Please design the frame round the camera above the robot's door. x is from the middle, y rearwards from the wheel axle, z from the floor.

It mounts on a flat flange whose front is at y -139, with screws of 3.5 mm from behind at x ±44, z 906. The camera, 60 wide and 18 high, sits on the same flange and reaches forward to y -156; its three 9 mm lenses are at x 0 and ±17, z 911. A black pane 1.5 mm thick is bonded on in front, with its back at y -163. It is 124 wide at its top, z 924.5, and 102 at its foot, z 901, where its edge arches up to 906 in the middle.

The door swings past below. Its notch is 112 wide at z 892, arches to 897 in the middle and widens to 136 at z 915; keep 1.5 mm off. Above that the shells stand at x ±67, and the console's edge is at z 925. Guests' hands touch it. 2,000 a year.

Door, shells and console leave a trapezoid with an arched foot, so the frame takes that outline, about 132 mm wide. It is a shallow box in ABS, 13 mm deep, with a front 2.6 mm thick and 1.4 mm walls round it, open at the back so that the camera stands partly inside it.

Its front lies at y -163, where the pane needs its seat. The outline shrinks by 0.4 mm from back to front, which gives the mould its draft. Two bosses, 6.8 mm across, run back past the camera's ends to the flange, and their screws stay hidden behind.

The opening is 56 x 11 mm, from z 908 to 919. Its lower edge covers the lowest 1.5 mm of the lens faces. I accept that, because the pane's arch ends at 906 and needs the 2 mm below the opening for its bond.

CAD program (build123d, mm):

```python
"""Camera bezel."""

import math
from functools import cache
from build123d import *

DOOR_GAP = 1.5
PILOT = 2.9
TAPPING_CLEAR = 3.9
BOSS_D = 7
BOSS_DRAFT = 0.6
UP = (0, 0, 1)
FRONT = (0, -1, 0)


def pair(*points):
    """Each point on the right, then its twin on the left."""
    return [(s * p[0], *p[1:]) for p in points for s in (1, -1)]


def tan(degrees):
    return math.tan(math.radians(degrees))


RIM = [(-165, 925), (150, 975)]  # y and z of the console's lower edge, level behind the second point
DOOR_PEAK = (68, 915)
NOTCH_FOOT, NOTCH_ARCH = (56, 892), 897
BAY_FRONT = -139
BEZEL_SCREWS = pair((44, 906))


def at(point, way=UP):
    """A place whose z axis points that way."""
    return Location(Plane(Vector(*point), z_dir=way))


def level(z):
    return Plane.XY.offset(z)


def facing(y):
    """The plane at y on which x and z are drawn; it looks to the front."""
    return Plane.XZ.offset(-y)


def outline(plane, corners, r=0):
    """A polygon on the plane. A third number at a corner, or r, rounds it."""
    with BuildSketch() as s:
        area = sum(a[0] * b[1] - a[1] * b[0] for a, b in zip(corners, [*corners[1:], corners[0]]))
        Polygon(*[c[:2] for c in (corners if area > 0 else corners[::-1])], align=None)
        for c in corners:
            if radius := (c[2] if len(c) > 2 else r):
                fillet(s.vertices().sort_by_distance((c[0], c[1], 0))[0], radius)
    return plane * s.sketch.face()


def window(plane, u0, u1, v0, v1, r=0):
    return outline(plane, [(u0, v0), (u1, v0), (u1, v1), (u0, v1)], r)


def stud(places, d, height, draft=0, mode=Mode.ADD):
    """Round stubs that rise from each place along its z axis, and widen by the draft."""
    with Locations(*places):
        if draft:  # lofted from spline circles, which meet the lofted skins cleanly
            add(Solid.make_loft([Wire.make_circle(d / 2 + z * tan(draft), level(z)).transform_geometry(Matrix()) for z in (0, height)]), mode=mode)
        else:
            Cylinder(d / 2, height, align=(Align.CENTER, Align.CENTER, Align.MIN), mode=mode)


def pilot(seat, way, depth, free=0):
    """The cored hole of a screw boss. A tall boss is opened out for its first free mm, so that the core pin is stiff."""
    r, wide, lean = PILOT / 2, TAPPING_CLEAR / 2 + 0.3, tan(BOSS_DRAFT)
    mouth = [(wide, 0), (wide - free * lean, free - 0.5), (r, free)] if free else [(r, 0)]
    with BuildPart(mode=Mode.PRIVATE) as pin:
        turned([(0, 0), *mouth, (r - (depth - free) * lean, depth), (0, depth)])
    add(at(seat, way) * pin.part, mode=Mode.SUBTRACT)


def turned(profile, axis=Axis.Z, mode=Mode.ADD):
    """Revolves a half section, drawn on XZ."""
    revolve(outline(Plane.XZ, profile), axis, mode=mode)


def notched(plane, top, foot, arch):
    """The outline of the camera block: a trapezoid whose lower edge is arched."""
    with BuildSketch(plane) as s:
        with BuildLine():
            Polyline(foot, *top, *[(-x, z) for x, z in top[::-1]], (-foot[0], foot[1]))
            ThreePointArc((-foot[0], foot[1]), (0, arch), foot)
        make_face()
    return s.sketch


BEZEL_Y = -163
BEZEL_DEPTH = 13
BEZEL_WALL = 2.6


def bezel_face(y, inset):
    top = [(DOOR_PEAK[0] - 2 - inset, DOOR_PEAK[1] + 0.2 * inset), (DOOR_PEAK[0] - 2 - inset, RIM[0][1] - 0.5 - inset)]
    return notched(facing(y), top, (NOTCH_FOOT[0] - 1.2 - 0.6 * inset, NOTCH_FOOT[1] + DOOR_GAP + 1.1 * inset), NOTCH_ARCH + DOOR_GAP + inset).face()


@cache
def bezel_form(depth):
    with BuildPart() as p:
        loft([bezel_face(BEZEL_Y + depth, 0.5 * depth + 0.4), bezel_face(BEZEL_Y + BEZEL_DEPTH + depth, 0.5 * depth)], ruled=True)
    return p.part


@cache
def make_camera_bezel():
    with BuildPart() as p:
        add(bezel_form(0))
        add(bezel_form(BEZEL_WALL), mode=Mode.SUBTRACT)
        stud([at((x, BAY_FRONT, z), FRONT) for x, z in BEZEL_SCREWS], BOSS_D - 0.2, BAY_FRONT - BEZEL_Y - 1, BOSS_DRAFT)
        for x, z in BEZEL_SCREWS:
            pilot((x, BAY_FRONT, z), FRONT, BAY_FRONT - BEZEL_Y - BEZEL_WALL)
        extrude(window(facing(BEZEL_Y + 4), -28, 28, 908, 919, 3), 6, mode=Mode.SUBTRACT)
    return p.part


result = make_camera_bezel()
```
